- **Job:** carries the tail of a robotic mower and follows its turns without marking the lawn.
- **Axle:** a fixed steel pin of 6 mm, 30 mm above the lawn.
- **Fork:** the cheeks' inner faces are 35.2 mm apart at the pin and narrow to 33 mm at 30 mm above it. The crown is 38.5 mm above the pin.
- **Swing:** the pin trails the swivel axis by 15 mm. Nothing on the wheel may swing more than 52 mm from that axis.
- **Load:** 88 N downward and 53 N sideways at the lawn; 0.36 m/s.
- **Environment:** wet clippings, sand, no lubrication, sun.
- **Quantity:** 30,000 a year.

The pin's height fixes the radius at 30 mm, so width is what spares the turf. I make the tread 30 mm wide, which still clears the narrowing fork by about 1.5 mm a side. It is crowned, with its edges 1.4 mm lower, so that they do not cut in when the wheel swivels on the spot. Its edge swings about 46 mm from the swivel axis.

Polypropylene is cheap, takes up no water and, at this low speed, runs on steel without a bush. It must be a UV-stabilised grade, as plain polypropylene turns brittle in the sun. The hub is 34.2 mm long, which leaves about 0.5 mm of side play where its ends first meet the narrowing cheeks, 6 mm above the pin, and steadies the wheel against the side load. That load also tips the wheel, with a lever of 36 mm from the lawn to where the hub meets the cheek. If a quarter of the hub's length bears at each end, 25.7 mm apart, the harder pressed end takes 88/2 + 53 × 36/25.7 = 118 N, which is only 2.3 MPa on the pin.

The mould parts through the middle of the tread. The bore therefore opens both ways, from 6.2 mm in the middle to about 6.5 mm at the ends. A 3 mm web with six ribs on each side carries the rim without a thick section that would sink.

The part in build123d (millimetres):

```python
"""Caster wheel. z runs along the pin, from the middle of the tread."""

import math
from build123d import *

DRAFT = 1.0
CASTER_R = 30
CASTER_W = 30
CASTER_PIN_D = 6
FORK_W = 44


def lean(height, draft=DRAFT):
    return abs(height) * math.tan(math.radians(draft))


def outline(corners, z=0.0, inset=0.0):
    """A closed outline with rounded corners at height z, set in by inset."""
    points = [Vector(x, y, z) for x, y, _ in corners]
    hand = math.copysign(1, sum(a.cross(b).Z for a, b in zip(points, points[1:] + points[:1])))
    ends, edges = [], []
    for k, point in enumerate(points):
        before, after = (point - points[k - 1]).normalized(), (points[(k + 1) % len(points)] - point).normalized()
        bend = math.atan2(before.cross(after).Z, before.dot(after))
        point += Vector(0, 0, hand).cross(before + after) * (inset / (1 + before.dot(after)))
        radius = corners[k][2] and max(corners[k][2] - inset * math.copysign(1, bend * hand), 0.6)
        reach = radius * math.tan(abs(bend) / 2)
        ends.append((point - before * reach, before, point + after * reach, radius))
    for k, (start, way, end, radius) in enumerate(ends):
        edges.append(Edge.make_line(ends[k - 1][2], start))
        if radius:
            edges.append(Edge.make_tangent_arc(start, way, end))
    return Wire(edges)


def stacked(corners, levels):
    """One outline lofted through levels (z, inset)."""
    return Solid.make_loft([outline(corners, z, inset) for z, inset in levels], ruled=True)


def tapered(corners, z0, z1, inset=0.0, draft=DRAFT):
    """An outline at z0, drawn to z1 with draft."""
    return stacked(corners, [(z0, inset), (z1, inset + math.copysign(lean(z1 - z0, draft), draft))])


def rib(a, b, root, tip, thick=1.6, draft=0.6):
    """A rib from a to b in plan, thick at its tip."""
    a, b = Vector(a[0], a[1]), Vector(b[0], b[1])
    side = Vector(0, 0, thick / 2).cross((b - a).normalized())
    return tapered([(p.X, p.Y, 0) for p in (a - side, b - side, b + side, a + side)], tip, root, draft=-draft)


def turned(profile):
    """A profile (r, z) or (r, z, corner radius) revolved about z."""
    return Solid.revolve(Plane.XZ * Face(outline([(*p, 0)[:3] for p in profile])), 360, Axis.Z)


half, hub = CASTER_W / 2, FORK_W / 2 - 4.9
side = [(CASTER_PIN_D / 2 + 0.27, hub), (6, hub), (6.3, 1.5, 1), (CASTER_R - 3.8, 1.5, 1), (CASTER_R - 3.5, half), (CASTER_R - 1.4, half, 1.2), (CASTER_R - 0.2, half / 2, 20)]
with BuildPart() as wheel:
    add(turned([(CASTER_PIN_D / 2 + 0.1, 0), *side, (CASTER_R, 0), *((p[0], -p[1], *p[2:]) for p in side[::-1])]))
    add([Rot(Z=60 * k) * rib((5, 0), (CASTER_R - 3, 0), 0, way * (half - 2), 1.8) for k in range(6) for way in (-1, 1)])

result = wheel.part
```
